A hand-aimed lamp stands beside the crawler's camera housing, and needs a support for its pivot.

Work from the deck's top and from the plane against which the lamp's 5.5 mm friction disc, 15 mm across, is squeezed. The pivot's axis is square to that plane, 28.5 mm above the deck. On the lamp's side, the stalk's middle is 11 mm from the plane, and its tail sweeps a 16 mm radius round the pivot. The deck has two M3 threads there, 12 mm from the plane and 8 mm fore and aft of the pivot; it ends at 18 mm. On the other side, opposite the pivot, a screw head on the camera's box is 10.6 mm away.

The pivot is a steel pin, 6.04 mm where it must be held fast, with a 12 × 2 mm head on the camera's side. Somebody will pick up the 2.5 kg crawler by the lamp, 90 mm from the pivot. 100 a year.

With 10.6 mm on the camera's side and the screws on the other, the foot has to run under the lamp. That makes an L, lasered and bent from 5052-H32, which takes a 7.5 mm inside radius at 5 mm thickness.

Five millimetres give the pressed pin a fair length of seat and leave 3.6 mm between its head and the camera's screw. The seat is reamed to 6 mm after bending, so that the bend can't shift it. The foot's two screw holes are drilled after bending too: they start only 2.8 mm from the bend, which would pull lasered holes out of round. A 0.3 mm countersink starts the pin.

The bracket is 28 mm wide, with a round top about the pivot. The worst lift is a sideways one with the lamp standing upright: 25 N × 118.5 mm = 2960 N mm at the deck, on a section of 117 mm³, or some 25 MPa.

The foot is 18 mm long, to the deck's edge. With M3 cap heads on it, it stands 8 mm high, and the stalk's tail passes at 12.5.

The model, in build123d:

```python
"""Lamp bracket. Foot on z = 0 toward -x; the upright's face toward the lamp is x = 0."""

from build123d import *

CLEAR = {2: 2.4, 3: 3.4, 4: 4.5}  # clearance holes
TYRE_D = 85
AXLE_Z = TYRE_D / 2
SHAFT_OFFSET = 7
NOSE_R = 20
HULL_Z = AXLE_Z - SHAFT_OFFSET
SMALL_LEAD_IN = 0.3
DECK_T = 6
DECK_R = 3
DECK_Z = HULL_Z + NOSE_R
DECK_TOP = DECK_Z + DECK_T
PIVOT_Z = 90
PIVOT_D = 6
BRACKET_T, BRACKET_R, BRACKET_L, BRACKET_FOOT, BRACKET_SCREW_OUT, BRACKET_SCREW_SPAN = 5, 7.5, 28, 18, 12, 16


def facing(origin, normal):
    return Plane(origin, z_dir=normal).location


height, t = PIVOT_Z - DECK_TOP, BRACKET_T
with BuildPart() as bracket:
    with BuildSketch(Plane.XZ) as section:
        Polygon((-BRACKET_FOOT, 0), (t, 0), (t, height), (0, height), (0, t), (-BRACKET_FOOT, t), align=None)
        fillet(section.vertices().sort_by_distance((t, 0, 0))[0], BRACKET_R + t)
        fillet(section.vertices().sort_by_distance((0, t, 0))[0], BRACKET_R)
    extrude(amount=BRACKET_L / 2, both=True)
    fillet(bracket.edges().filter_by(Axis.Z).group_by(Axis.X)[0], DECK_R)
    with BuildSketch(Plane.YZ):
        with Locations((0, height)):
            Circle(BRACKET_L / 2)
    extrude(amount=t)
    with Locations(facing((t, 0, height), (1, 0, 0))):
        CounterSinkHole(PIVOT_D / 2, PIVOT_D / 2 + SMALL_LEAD_IN, counter_sink_angle=90)
    with Locations(*[(-BRACKET_SCREW_OUT, s * BRACKET_SCREW_SPAN / 2, t) for s in (-1, 1)]):
        Hole(CLEAR[3] / 2)

result = bracket.part
```
